Design the piece that steps a watch's date. It sits fast on a wheel that turns once a day, and around midnight it pushes a toothed star on by one tooth. A sprung jumper completes the step once the tooth is past half-way. When the wearer turns the hours back, it must push the other way just as well.

- Its seat is 2.21 mm across and 0.3 mm long, above a 2.6 mm shoulder.
- The star's axis is 8.4 mm from the seat's. It has 31 teeth of module 0.4, 6.6 mm tip radius, and its teeth reach from the shoulder's level to 0.8 mm above.
- A screw head turns nothing but covers the seat, 0.36 mm above the shoulder.

Reckon with 0.2 N at the tip, twice round the year's 365 steps at most, for decades. 300 pieces a year.

The finger must reach the star's teeth once a turn and miss them for the rest of it. The star's tips pass 1.8 mm from the axis. An arm of 2.1 mm therefore enters by 0.3 mm, and a hub of 1.4 mm radius stays clear.

It is cut from 0.3 mm spring-steel strip, which is hard enough to rub on the teeth. The bore is reamed to 2.2 mm for a press fit on the 2.21 mm seat. At 0.3 mm the finger is flush with the seat and clears the screw head.

The arm is straight, 0.3 mm wide and round at its tip, so it pushes alike in both directions. At the hub's edge 0.2 N acts on a lever of 0.7 mm: 0.14 N mm / 0.0045 mm³ = 31 MPa, little for spring steel. That is without the 0.6 mm fillets between arm and hub, which run almost out to the tip and lower it further.

The model, in CadQuery:

```python
"""Finger."""

import math

import cadquery as cq

FACE = 0.3
SEAT = 2.2
ROOT_R = 0.6
FINGER_R = 2.1
FINGER_HUB = 2.8
FINGER_W = 0.3


def corners_at(r):
    """Picks the upright edges that lie on a circle about the origin."""
    return lambda e: abs(math.hypot(e.Center().x, e.Center().y) - r) < 1e-4 and abs(e.Center().y) > 1e-4


finger = (
    cq.Workplane("XY")
    .circle(FINGER_HUB / 2)
    .extrude(FACE)
    .union(
        cq.Workplane("XY")
        .center(FINGER_R / 2, 0)
        .slot2D(FINGER_R, FINGER_W)
        .extrude(FACE)
    )
    .edges("|Z")
    .filter(corners_at(FINGER_HUB / 2))
    .fillet(ROOT_R)
    .cut(cq.Workplane("XY").circle(SEAT / 2).extrude(FACE))
)

result = finger
```
